A small air pump needs a frame that joins its motor, crank and cylinder. Take heights from the motor's front face and angles about its shaft, with the cylinder at 90 degrees.

- Motor: 24.4 mm across, boss 6.4 x 1.5 mm; M3 holes 17 mm apart at 52 and 232 degrees; 3 mm air vents 14 mm apart at -38 and 142 degrees. The pump breathes through them.
- Cylinder: seat 14 mm from the shaft, axis at 5.3 mm, mouth 14 mm across, screw holes for 2.2 mm screws 22 mm apart. Pressure pulls it away with 33 N.
- Crank: the piston's eye sweeps a radius of 11.2 mm between 2.8 and 8.6 mm high; the shaft ends at 9 mm.
- Two posts, tops at 6.4 mm, 16.8 mm out at 20 and 200 degrees, for 2.2 mm screws.
- A kerb lies level with the datum. Its notch under the cylinder is 18 mm wide and 3.2 mm deep.
- A crank cover, 1.5 mm thick and with the base's outline, lies on the base's rim under the posts' screws. It also closes the part of the cylinder's mouth that stands above the rim.

The motor runs warm. 200,000 a year.

Shaft and cylinder must stay in line beside a warm motor, so I use PA6 with 30% glass, injection moulded. One slide forms the cylinder's seat and screw holes.

The base is an open cup, 24.8 mm inside with walls of about 1.5 mm, which clears the piston's eye by over 1 mm. Its floor is 2.2 mm thick. The motor's screws are countersunk because the eye passes only 0.6 mm above it. Two 3 mm holes continue the motor's vents.

The flat seat stands on a pad 27 mm wide and 6.5 mm deep, with pilot holes 5.5 mm deep. Each screw carries about 17 N. A 12 mm window lets the rod through. Below it, an apron reaches 2.5 mm under the datum, into the kerb's notch, and covers the part of the cylinder's mouth that hangs lower than the floor.

Two lugs, 3 mm thick, sit on the posts. The rim is at 9.4 mm, 0.4 mm above the shaft's end.

CAD program (CadQuery, mm):

```python
"""Pump base. The crankcase. The pump draws its air through the motor, which it cools, and through the two holes in the floor.
Heights here start 6.5 mm below the motor's front face, which lies at MOTOR_Z."""

import cadquery as cq

DRAFT, WALL = 1, 2.2
PILOT, CLEAR = {2.2: 1.75, 2.9: 2.3}, {2.2: 2.4, 2.9: 3.2}  # holes for tapping screws
MOTOR_Z = 6.5
MOTOR_TURN = -38
MOTOR_SCREWS = 17
MOTOR_VENTS = 14
VENT_D = 3
CASE_R = 12.3
CASE_WALL = 1.6
CASE_TOP = 15.9
FACE_Y = 14
MOUNT_R = 16.8
MOUNT_TURN = 20
MOUNT_Z = 12.9
CRANK_Z = 11.8
CYLINDER_R = 8.3
CYLINDER_SCREWS = 22

MOTOR_HOLES = [(0, side * MOTOR_SCREWS / 2) for side in (-1, 1)]
VENTS = [(side * MOTOR_VENTS / 2, 0) for side in (-1, 1)]
FLANGE_HOLES = [(side * CYLINDER_SCREWS / 2, 0) for side in (-1, 1)]


def crankcase(z0, z1, ear):
    """The outline that base and crank cover share, with ears down or up to that height."""
    form = cq.Workplane("XY", origin=(0, 0, z0)).circle(CASE_R + CASE_WALL).extrude(z1 - z0, taper=DRAFT)
    flange = (
        cq.Workplane("XY", origin=(0, FACE_Y - 3, z0))
        .rect(CYLINDER_SCREWS + 5, 7)
        .extrude(z1 - z0, taper=DRAFT)
    )
    form = form.union(flange)

    plan = cq.Sketch().rect(9.6, 5.2).vertices().fillet(2.5)
    mount = (
        cq.Workplane("XY", origin=(MOUNT_R - 2.2, 0, z0))
        .placeSketch(plan)
        .extrude(ear - z0, taper=DRAFT)
    )
    hole = cq.Workplane("XY", origin=(MOUNT_R, 0, z0)).circle(CLEAR[2.2] / 2).extrude(ear - z0)
    mount = mount.cut(hole)
    for turn in (MOUNT_TURN, MOUNT_TURN + 180):
        form = form.union(mount.rotate((0, 0, 0), (0, 0, 1), turn))

    beyond = cq.Workplane("XY", origin=(0, FACE_Y, 0)).box(60, 10, 60, centered=(True, False, True))
    return form.cut(beyond)


floor = MOTOR_Z + WALL
base = crankcase(CASE_TOP, MOTOR_Z, MOUNT_Z)

# apron that closes the cylinder's mouth
apron = (
    cq.Workplane("XY", origin=(0, FACE_Y - 0.8, MOTOR_Z))
    .rect(12, 1.6)
    .extrude(CRANK_Z - CYLINDER_R + 0.5 - MOTOR_Z)
)
base = base.union(apron)

cavity = cq.Workplane("XY", origin=(0, 0, CASE_TOP)).circle(CASE_R + 0.1).extrude(floor - CASE_TOP, taper=DRAFT)
mouth = cq.Workplane("XY", origin=(0, FACE_Y, CASE_TOP)).rect(12, 8).extrude(floor - CASE_TOP, taper=DRAFT)
base = base.cut(cavity).cut(mouth)

motor_holes = (
    cq.Workplane("XY")
    .circle(6.5 / 2)
    .pushPoints(VENTS)
    .circle(VENT_D / 2)
    .extrude(WALL)
)
screw = (
    cq.Workplane("XZ")
    .polyline([(0, 0), (1.6, 0), (1.6, WALL - 1.35), (2.8, WALL - 0.15), (2.8, WALL + 0.1), (0, WALL + 0.1)])
    .close()
    .revolve(360, (0, 0, 0), (0, 1, 0))
)
for x, y in MOTOR_HOLES:
    motor_holes = motor_holes.union(screw.translate((x, y, 0)))
base = base.cut(motor_holes.rotate((0, 0, 0), (0, 0, 1), MOTOR_TURN).translate((0, 0, MOTOR_Z)))

pilots = (
    cq.Workplane("XZ", origin=(0, FACE_Y, CRANK_Z))
    .pushPoints(FLANGE_HOLES)
    .circle((PILOT[2.2] + 0.1) / 2)
    .extrude(5.5, taper=0.6)
)
base = base.cut(pilots)

result = base
```
